Three of these finger screws set a microscope's condenser: two shift its centring ring by up to 1.5 mm against a spring, and the third clamps the condenser in that ring. Measured as radii from the condenser's axis, the two work in M4 threads in the arm from 35 to 44 mm and push on the ring at 29 mm; the third passes a 7 mm hole in the arm's wall, at 39 mm, works in an M4 thread in the ring from 29 to 23.5 mm, and seats in a drilled dimple, 4.3 mm across, just inside that. A slider passes 14 mm above the third screw's axis, fingers may push 10 N sideways on any of them, medium and 70% ethanol reach them, and 6,000 are needed a year.

One screw can serve all three places if its length suits both jobs. At 32 mm under the head, the heads start about 15 mm or more outside the arm, where fingers can get round them.

The thread is 22 mm long. A centring screw uses 15 mm of it from the ring to the outside of the arm, which leaves 7 mm for adjustment. One turn moves the ring's contact by 0.7 mm, fine enough to centre by eye.

The tip is a 3 mm flat with a chamfer. It slides on the ring, and in the dimple its edge centres itself on the drill's cone.

The head is slim, 10 mm across, which leaves 9 mm for a finger under the slider. Its 12 mm length makes up for that in grip.

The long reach asks for steel. On the clamping screw, 10 N acts up to 37 mm from the ring: 370 / (π x 3³ / 32) = 140 MPa. C45 bears that easily and bends half as far as brass. Chrome over nickel keeps off rust; chrome alone has fine cracks, which let the salty medium through to the steel.

The model, in build123d:

```python
"""Condenser screw. The head stands on z = 0, and the tip points down to z = -32."""

from build123d import *

CUT = Mode.SUBTRACT
PITCH = {2: 0.4, 2.5: 0.45, 3: 0.5, 4: 0.7, 5: 0.8, 6: 1}


def aim(at, along, across=None):
    return Plane(origin=at, x_dir=across, z_dir=along).location


def outline(points):
    """A face through (x, y); a third number rounds that corner, or chamfers it if negative."""
    anticlockwise = sum(a[0] * b[1] - a[1] * b[0] for a, b in zip(points, points[1:] + points[:1])) > 0
    with BuildSketch() as sketch:
        Polygon(*[p[:2] for p in (points if anticlockwise else points[::-1])], align=None)
        for x, y, size in (p for p in points if len(p) > 2):
            corner = sketch.vertices().sort_by_distance((x, y))[0]
            fillet(corner, size) if size > 0 else chamfer(corner, -size)
    return sketch.face()


def turned(profile, mode=Mode.ADD):
    revolve(Plane.XZ * outline(profile), Axis.Z, mode=mode)


def stud(d, pitch, tip, shoulder):
    """Profile of an outside thread, from its chamfered tip to the relief at its shoulder."""
    way, root = (1 if shoulder > tip else -1), d / 2 - 0.7 * pitch
    relief = shoulder - way * 2 * pitch
    return [(root, tip), (d / 2, tip + way * 0.7 * pitch), (d / 2, relief), (root, relief), (root, shoulder)]


def drill(table):
    cutters = []
    for hole in table:
        r, depth, sink, size = hole["d"] / 2, hole["depth"], hole.get("countersink", 0) / 2, hole.get("tap", hole.get("ream", 0)) / 2
        end = hole.get("tap_depth", depth - 0.5)
        mouth = [(sink, 0), (r, sink - r)] if sink else [(size, 0), (size, end), (r, end)] if size else [(r, 0)]
        section = [(0, -1), (mouth[0][0], -1), *mouth, (r, depth), (0, depth + 0.6 * r)]
        cutters.append(aim(hole["at"], hole["along"]) * Solid.revolve(Plane.XZ * outline(section), 360, Axis.Z))
    if cutters:
        add(cutters, mode=CUT)


def lathe_piece(profile, table=()):
    with BuildPart() as piece:
        turned(profile)
        drill(table)
    return piece.part


m = 4
length = 32
thread = 22
head_d = 10
head_h = 12

relief = thread - length + 2 * PITCH[m]
shank = [*stud(m, PITCH[m], -length, relief), (m / 2, relief), (m / 2, 0)] if relief < -1 else stud(m, PITCH[m], -length, 0)

result = lathe_piece([(0, -length), *shank, (head_d / 2, 0, -0.4), (head_d / 2, head_h, -0.6), (0, head_h)])
```
